On the fixed side of a kneeling support, each leg strap turns back through a fitting on the side tube. The webbing is 50 mm wide, pulls with up to 500 N, and slides through whenever the wearer sets the length, so it mustn't fray. A 6.4 mm blind rivet with a 13.4 mm head holds the fitting against a flat round seat, 18 mm across. The rivet's grip leaves 3.3 mm for it at most. The same piece serves calf and ankle, whose straps slant 13 degrees one way and 9 degrees the other, and it has to follow them. Wet, gritty work; 12,000 a year.

Because it hangs on one rivet, a flat ring can turn to either slant, and one shape serves both straps. I stamp it from 3 mm 6061-T6, inside the rivet's 3.3 mm, and tumble it until its edges are safe for the webbing. 

The window widens from 26 to 52 mm, so the webbing has 1 mm free at each edge. It starts 12 mm from the rivet, clear of both the head and the 18 mm seat.

The end bar is 7 mm wide. Even taken as a beam with free ends, it sees 500 × 52/8 = 3,250 N·mm over 24.5 mm³, or 133 MPa against a yield of 240. The 5.5 mm sides carry 250 N each, 15 MPa in tension, and the bar bends them at the corners too. With its ends taken as built in, that is 500 × 52/12 = 2,167 N·mm over 15.1 mm³, or 143 MPa, so the sides see 158 MPa at most, still under 240.

Round the rivet the nose has 11 mm radius about a 6.6 mm hole, which leaves 7.7 mm of metal behind it.

The model, in build123d:

```python
"""Anchor plate."""

from build123d import *

CLEAR_HOLE = 6.6  # for the 6.4 mm rivet
SLOT_L = 52
SLOT_R = 1.5
ANCHOR_T, ANCHOR_L, ANCHOR_H, ANCHOR_BAR, ANCHOR_SHOULDER = 3, 43, 63, 7, 30
ANCHOR_APEX, ANCHOR_NOSE_R, ANCHOR_CORNER_R = -21, 11, 5
ANCHOR_WINDOW = [(12, 13), (32, SLOT_L / 2), (ANCHOR_L - ANCHOR_BAR, SLOT_L / 2)]
ANCHOR_CORNERS = [(ANCHOR_APEX, 0, ANCHOR_NOSE_R), *((x, side * ANCHOR_H / 2, ANCHOR_CORNER_R) for side, x in ((-1, ANCHOR_SHOULDER), (-1, ANCHOR_L), (1, ANCHOR_L), (1, ANCHOR_SHOULDER)))]
WINDOW_CORNERS = [*((x, -y) for x, y in ANCHOR_WINDOW), *ANCHOR_WINDOW[::-1]]

with BuildPart() as anchor:
    with BuildSketch() as flat:
        Polygon(*((x, y) for x, y, _ in ANCHOR_CORNERS), align=None)
        for x, y, radius in ANCHOR_CORNERS:
            fillet(flat.vertices().sort_by_distance((x, y))[0], radius)
        Polygon(*WINDOW_CORNERS, align=None, mode=Mode.SUBTRACT)
        fillet([flat.vertices().sort_by_distance(corner)[0] for corner in WINDOW_CORNERS], SLOT_R)
        Circle(CLEAR_HOLE / 2, mode=Mode.SUBTRACT)
    extrude(amount=ANCHOR_T)

result = anchor.part
```
